We need the fixed plate at the rear of a small holding brake. A friction disc is pressed against its front, and an encoder is mounted on its back.

All positions are from the shaft's axis:

- The disc rubs from 34 to 40.4 mm diameter, pressed with 115 N, and brings up to 0.96 N m.
- Three spacers, 5.2 mm across, carry the plate at 23.2 mm radius, at 90, 210 and 330 degrees. Each has a 3.78 mm pilot, 2 mm long, with an M2.5 screw through it whose 5 mm head must clamp the plate itself.
- The encoder's round moulded pilot, 31 mm nominal and 1.5 mm long, centres in the plate. It is held by three M2.5 screws from behind at 21.5 mm radius, at 60, 180 and 300 degrees.
- The cover round it is 53 mm inside. Up to 3 mm of thickness is free.
- Flatness matters, since the brake's air gap is only 0.2 mm.

Quantity: 20,000 a year.

A flat ring with holes is a blanking job, in DC01 steel. The bore is then machined, and a jig centred on it places the other holes, so the encoder ends up true to the brake. Both faces are ground and the plate is zinc-plated.

I make it 2.8 mm thick. The 2 mm pilots then stop 0.8 mm short of the back, so the screw heads clamp the plate and not the pilots. The M2.5 threads get 1.1 diameters of length.

The 31 mm bore takes the encoder's pilot and leaves the disc's band supported with 1.5 mm to spare inside. The threads begin at 20.25 mm radius, just beyond the disc's edge at 20.2 mm, so no hole breaks the rubbing face. A 52 mm outside leaves 0.9 mm of steel beyond the 3.8 mm pilot holes and 0.5 mm of air to the cover.

The part in FreeCAD (millimetres):

```python
"""Counter plate."""

import math
import FreeCAD as App
import Part
from FreeCAD import Vector

BRAKE_R, SPACER_ANGLE = 23.2, 90  # circle of the spacers
M25 = 2.5
ARMATURE_D = 52
ARMATURE_T = 2.8
SPACER_PILOT_D = 3.8
COUNTER_T, COUNTER_BORE = ARMATURE_T, 31
POST_R = 21.5
POST_ANGLE = 60


def polar(radius, angle):
    return radius * math.cos(math.radians(angle)), radius * math.sin(math.radians(angle))


def ring_of(radius, count, start=0):
    return [polar(radius, start + 360 * k / count) for k in range(count)]


SPACERS = ring_of(BRAKE_R, 3, SPACER_ANGLE)
POSTS = ring_of(POST_R, 3, POST_ANGLE)

plate = Part.makeCylinder(ARMATURE_D / 2, COUNTER_T)
holes = [Part.makeCylinder(COUNTER_BORE / 2, COUNTER_T + 2, Vector(0, 0, -1))]
for x, y in SPACERS:
    holes.append(Part.makeCylinder(SPACER_PILOT_D / 2, COUNTER_T + 2, Vector(x, y, -1)))
for x, y in POSTS:
    holes.append(Part.makeCylinder(M25 / 2, COUNTER_T + 2, Vector(x, y, -1)))

result = plate.cut(holes)
Part.show(result)
```
